This housing carries one motor joint of a robot arm and joins it to the next link; 9,000 are needed a year, for indoor use at IP54. Take z along the joint's axis and x along the link's, crossing at zero: a 110 mm gear and bearing unit seats at z = -22 with twelve M4 screws on a 102 mm circle, a 112 x 5 mm seal and a 2 mm ring lie outside it up to the mouth at z = -60.5, a 95 mm cover 1 mm deep lies behind it, an 85 mm stator ends at z = 3.5, and a 107 mm plate, centred by an 82 mm spigot that reaches down to z = 8, sits at z = 10 on four M4 screws on a 97 mm circle. The link meets a toothed, clamped neck at x = 70.8, 89 mm outside and 78 mm inside, wires pass from the lid to that neck, the lid has a 116.6 mm skirt, and the joint gives 150 Nm.

The brief asks for coaxial seats, a side neck and a wire path in one sealed shell. I cast it in A356 as a gravity die casting: the mould parts through both axes, so the two cylinders release by themselves, and a sand core forms the room. Bores, neck and mouth are machined, with at least 1.5 mm of stock on the seats. The lid's rim and the top 2 mm of barrel under its skirt are cast 1 mm proud and milled too: a gravity die holds 116 mm only to about ±0.5 mm, which could leave 0.1 mm of the skirt's 0.6 mm play, and the moulded lid itself varies by some ±0.3 mm.

The barrel is 116 mm across, which leaves 3 mm round the gear. Even if the whole torque passed there, torsion would be 150 Nm / (2π x 56.5² x 3 mm³) = 2.5 MPa, so casting and stiffness set the wall. The stator sits in an inner sleeve, 4 mm thick, on a 10 mm bulkhead that also takes the gear's screws. Between sleeve and outer wall 8 mm stays open for wires.

The lid's rim slopes at 18.5°. It is high over the port, which it has to clear, and low at the back, where it opens the joint for work.

CAD program (build123d, mm):

```python
"""Large housing."""

import math
from types import SimpleNamespace
from build123d import *

SHOULDER_OFFSET = 137.8
PITCH = {2: 0.4, 2.5: 0.45, 3: 0.5, 4: 0.7, 5: 0.8, 6: 1, 8: 1.25}
CLEARANCE = {2: 2.4, 2.5: 2.9, 3: 3.4, 4: 4.5, 5: 5.5, 6: 6.6}
LEAD_IN = 0.4
LARGE = SimpleNamespace(
    name="Large", r=58, wall=3.5, output=67, port=SHOULDER_OFFSET - 67, port_r=56.5, band=6.5, mouth=6.5, blend=8,
    rim=39, slope=18.5, top=64, top_tilt=3, crown=(7, 16), bead=3.5, label=(26, 17), lid_screw=12, lid_grip=6,
    post_r=49, post_angles=(45, 135, 225, 315), upper_post=10,
    # size 25 strain wave gear
    seal_r=56, seal_w=5, flange_r=50, flange_face=-55, flange_floor=5, spline_r=42.5, spline_w=11, wave_r=31,
    gear_r=55, race_r=44.5, gear_seat=-22, gear_w=21, gear_bolt=(4, 30), gear_bolt_r=51, output_bolt=(4, 25), output_bolt_r=38.5, bolts=12,
    grease_wall_r=47.5, motor_seal=(30, 37, 4), bulkhead=10,
    # 85 mm frameless motor on two 6805, hollow shaft in an F6704
    stator_r=42.5, rotor_r=28, stack=(-16.5, 3.5), end_turn=3.5, sleeve_r=46.5, bearing=(25, 37, 7), rear_bearing=(20, 27, 4), cable_bore=17,
    # heat plate, brake, encoders and board
    plate=8, plate_r=53.5, cup_r=43, plate_bolt=(4, 16), plate_bolt_r=48.5, plate_angles=(60, 120, 240, 300), notch=(32, 20), board_notch=(43, 22),
    star_r=24.5, clutch_r=18, collar_press=0.03, facing_t=0.5, thrust_t=0.8, shim=(25, 35, 0.3), disc_spring=(34, 25.4, 0.6, 1.6), hub_flats=34, track_r=18,
    plugs=((33, 92, 90), (33, 15, 90), (33, 114, 90), (36, 33, 0), (33, -22, 90), (33, 152, 90)),
    # N m: the motor's 1.6 (16 kPa in an air gap of 56 x 20) x 101 at 75 %, and the controller's limit
    rated=120, peak=150)
CAST_STOCK = 1.5
STATOR_LIP = 1.5
GREASE_WALL = SimpleNamespace(rim=1, web=2, hub=2)
WEAR_RING = (2, 0.8)  # in the bore, proud of the housing
PLATE_SEAT = 2
PLATE_BOLT_SEAT = 9
SEAM = SimpleNamespace(neck=44.5, bore=39, clamp=55.5, ring=56.7, teeth=12)
FLANK = math.tan(math.radians(30))
RIDGE = SimpleNamespace(height=2, near=3, far=3.6)
TOOTH = SimpleNamespace(root=1.6, tip=-0.8, face=1.2, apex=-1.3, key_apex=-1.8, key_relief=0.3)  # each spans the whole wall of its neck; the wide one only clocks the seam, and bears on nothing
SLEEVE = SimpleNamespace(r=34.6, fit=31, end=4.7, stop=-4, bore=29.5, screws=0, seat=32.8, sunk=34.55)
PLAIN_ANGLES = (0, 90, 180, 270)
SUNK_ANGLES = (30, 140, 220, 330)  # uneven, so that a seam goes together one way only
TOP = (Align.CENTER, Align.CENTER, Align.MAX)
BOTTOM = (Align.CENTER, Align.CENTER, Align.MIN)
FLIP = Rot(180, 0, 0)


def half_section(points):
    """Half section through (radius, z) points; a third number chamfers that corner, or rounds it if negative."""
    with BuildSketch(Plane.XZ) as section:
        Polygon(*[p[:2] for p in points], align=None)
        for r, z, size in (p for p in points if len(p) == 3):
            corner = section.vertices().sort_by_distance((r, z, 0))[0]
            if size > 0:
                chamfer(corner, size)
            else:
                fillet(corner, -size)
    return section.sketch


def turned(points, at=Location(), mode=Mode.ADD):
    revolve(at * half_section(points), Axis.Z.located(at), mode=mode)


def circle_of(radius, z, angles):
    return [Rot(0, 0, a) * Pos(radius, 0, z) for a in angles]


def radial(radius, z, angles):
    return [place * Rot(0, 90, 0) for place in circle_of(radius, z, angles)]


def flipped(places):
    return [place * FLIP for place in places]


def spaced(count):
    return [360 * (k + 0.5) / count for k in range(count)]


def drilled(places, d, depth):
    with Locations(*places):
        Cylinder(d / 2, depth, align=TOP, mode=Mode.SUBTRACT)


def tapped(places, d, depth):
    """A blind thread, drilled three pitches deeper."""
    drilled(places, d, depth)
    drilled(places, d - PITCH[d], depth + 3 * PITCH[d])


def side_port(distance):
    return Location(Plane((distance, 0, 0), x_dir=(0, 0, 1), z_dir=(1, 0, 0)))


def rim_plane(s, above=0):
    return Plane(Pos(0, 0, s.rim) * Rot(0, -s.slope, 0) * Pos(0, 0, above))


def ridge(seam, side):
    """The wedge that a clamp grips, from the seam outward."""
    run, crest = RIDGE.height * FLANK, seam.neck + RIDGE.height
    return [(seam.neck, side * (RIDGE.near - run)), (crest, side * RIDGE.near), (crest, side * RIDGE.far), (seam.neck, side * (RIDGE.far + run))]


def recessed_neck(seam):
    return [(seam.bore, TOOTH.face, LEAD_IN), (seam.neck, TOOTH.face), *ridge(seam, -1), (seam.neck, -LARGE.band)]


def tooth_apexes(seam, relief=0):
    return [(360 * k / seam.teeth, TOOTH.apex if k else TOOTH.key_apex - relief) for k in range(seam.teeth)]


def tooth_prisms(seam, relief=0):
    high = TOOTH.root + 0.3
    with BuildPart() as prisms:
        for angle, apex in tooth_apexes(seam, relief):
            with BuildSketch(Plane.YZ.rotated((0, 0, angle)).offset(seam.bore - 2)):
                Polygon((0, apex), ((high - apex) / FLANK, high), ((apex - high) / FLANK, high), align=None)
        extrude(amount=seam.neck - seam.bore + 3)
    return prisms.part


def cut_recesses(seam, at):
    add(at * tooth_prisms(seam, TOOTH.key_relief), mode=Mode.SUBTRACT)


def sleeve_holes(at):
    wall = SLEEVE.r - SLEEVE.fit + 1
    drilled([at * p for p in radial(SLEEVE.r, SLEEVE.screws, PLAIN_ANGLES + SUNK_ANGLES)], CLEARANCE[3], wall)
    drilled([at * p for p in radial(SLEEVE.r + 1, SLEEVE.screws, PLAIN_ANGLES)], 6, SLEEVE.r + 1 - SLEEVE.seat)
    with Locations(*[at * p for p in radial(SLEEVE.sunk + 1.05, SLEEVE.screws, SUNK_ANGLES)]):
        Cone(1.5, 4.41, 2.91, align=TOP, mode=Mode.SUBTRACT)


def mouth(s):
    return s.mouth - s.output


def housing_skin(s):
    """Barrel and side port with their blend, longer than the housing at all three ends."""
    with BuildPart() as skin:
        Cylinder(s.r, 4 * s.r, rotation=(0, 0, 180))
        Cylinder(s.port_r, 3 * s.r, rotation=(0, 90, 0), align=BOTTOM)
        fillet(skin.edges().filter_by(GeomType.BSPLINE), s.blend)
    return skin.part


def housing_room(s, port):
    """The cored room: gear chamber, stator sleeve on its bulkhead, and the cable way from the lid to the side port."""
    web, seat, shoulder = s.gear_seat + s.bulkhead, s.plate + PLATE_SEAT + CAST_STOCK, port - s.band - s.wall - 0.5
    gear, bore = s.gear_r - CAST_STOCK, s.stator_r - STATOR_LIP - CAST_STOCK
    neck = (SEAM.bore if s is LARGE else SLEEVE.bore) - CAST_STOCK
    with BuildPart() as room:
        Cylinder(s.r - s.wall, 4 * s.r, rotation=(0, 0, 180))
        turned([(0, 0), (s.port_r - s.wall - 0.5, 0), (s.port_r - s.wall - 0.5, shoulder, -3), (neck, shoulder), (neck, 3 * s.r), (0, 3 * s.r)], side_port(0))
        turned([(gear, -2 * s.r), (s.r, -2 * s.r), (s.r, web, -2), (s.sleeve_r - 0.2, web, -2), (s.sleeve_r - 0.2, web + 3), (bore, web + 3),
                (bore, s.gear_seat - CAST_STOCK), (gear, s.gear_seat - CAST_STOCK, -3)], Rot(0, 0, 180), Mode.SUBTRACT)
        with BuildSketch(Plane.XY.offset(web - 3)) as sleeve:
            Circle(s.sleeve_r)
            for angle in s.plate_angles:  # bosses beside the port, ribs to the wall elsewhere
                reach = 0.5 if math.cos(math.radians(angle)) > 0 else 7
                with Locations(*circle_of(s.plate_bolt_r, 0, [angle])):
                    SlotCenterPoint((-3, 0), (reach, 0), 2 * s.plate_bolt[0] + 1)
            fillet(sleeve.vertices().filter_by(lambda v: abs(math.hypot(v.X, v.Y) - s.sleeve_r) < 0.01 and abs(v.Y) > 1), 2)
            Circle(bore, mode=Mode.SUBTRACT)
        extrude(amount=seat - web + 3, mode=Mode.SUBTRACT)
    return room.part


def mouth_edge(s):
    return [(s.r + 3, mouth(s) + 1), (s.r + 0.2, mouth(s) + 1), (s.r - 0.8, mouth(s))]


def housing_bore(s):
    seal = mouth(s) + WEAR_RING[0] + s.seal_w
    return [(s.seal_r, mouth(s), 0.3), (s.seal_r, seal), (s.gear_r, seal, LEAD_IN), (s.gear_r, s.gear_seat),
            (s.grease_wall_r, s.gear_seat), (s.grease_wall_r, s.gear_seat + GREASE_WALL.rim), (s.stator_r, s.gear_seat + GREASE_WALL.rim, 0.8),
            (s.stator_r, s.stack[1]), (s.stator_r - STATOR_LIP, s.stack[1]), (s.stator_r - STATOR_LIP, s.plate + PLATE_SEAT + 2 * CAST_STOCK)]


def port_profile(s):
    """The machined end of the side port, in the seam's frame, from its bore to its shoulder."""
    if s is LARGE:
        return [(SEAM.bore, -s.band - s.wall - 1), *recessed_neck(SEAM)]
    return [(SLEEVE.bore, -s.band - s.wall - 1), (SLEEVE.bore, SLEEVE.stop), (SLEEVE.fit, SLEEVE.stop), (SLEEVE.fit, SLEEVE.end, LEAD_IN),
            (SLEEVE.r, SLEEVE.end, 0.3), (SLEEVE.r, -s.band)]


def gear_bolts(s, z):
    return flipped(circle_of(s.gear_bolt_r, z, spaced(s.bolts)))


def plate_bolts(s, z):
    return circle_of(s.plate_bolt_r, z, s.plate_angles)


def plate_thread(s):
    return s.plate_bolt[1] - (PLATE_BOLT_SEAT - PLATE_SEAT) + 1.5


s = LARGE
port = LARGE.port

seam, seat = side_port(port), s.plate + PLATE_SEAT
with BuildPart() as housing:
    add(housing_skin(s))
    add(housing_room(s, port), mode=Mode.SUBTRACT)
    split(bisect_by=rim_plane(s), keep=Keep.BOTTOM)
    bore, outside = housing_bore(s), [(s.r + 3, -3 * s.r), *mouth_edge(s)]
    turned([(0, -3 * s.r), *outside, *bore, (0, bore[-1][1])], Rot(0, 0, 180), Mode.SUBTRACT)
    neck = port_profile(s)
    turned([(0, neck[0][1]), *neck, (2 * s.r, -s.band), (2 * s.r, 3 * s.r), (0, 3 * s.r)], seam, Mode.SUBTRACT)
    drilled([Pos(0, 0, seat) * FLIP], 2 * s.plate_r + 0.8, 2 * CAST_STOCK)
    drilled(gear_bolts(s, s.gear_seat), s.gear_bolt[0], s.bulkhead + 1)
    tapped(plate_bolts(s, seat), s.plate_bolt[0], plate_thread(s))
    if s is LARGE:
        cut_recesses(SEAM, seam)
    else:
        sleeve_holes(seam)

result = housing.part
```
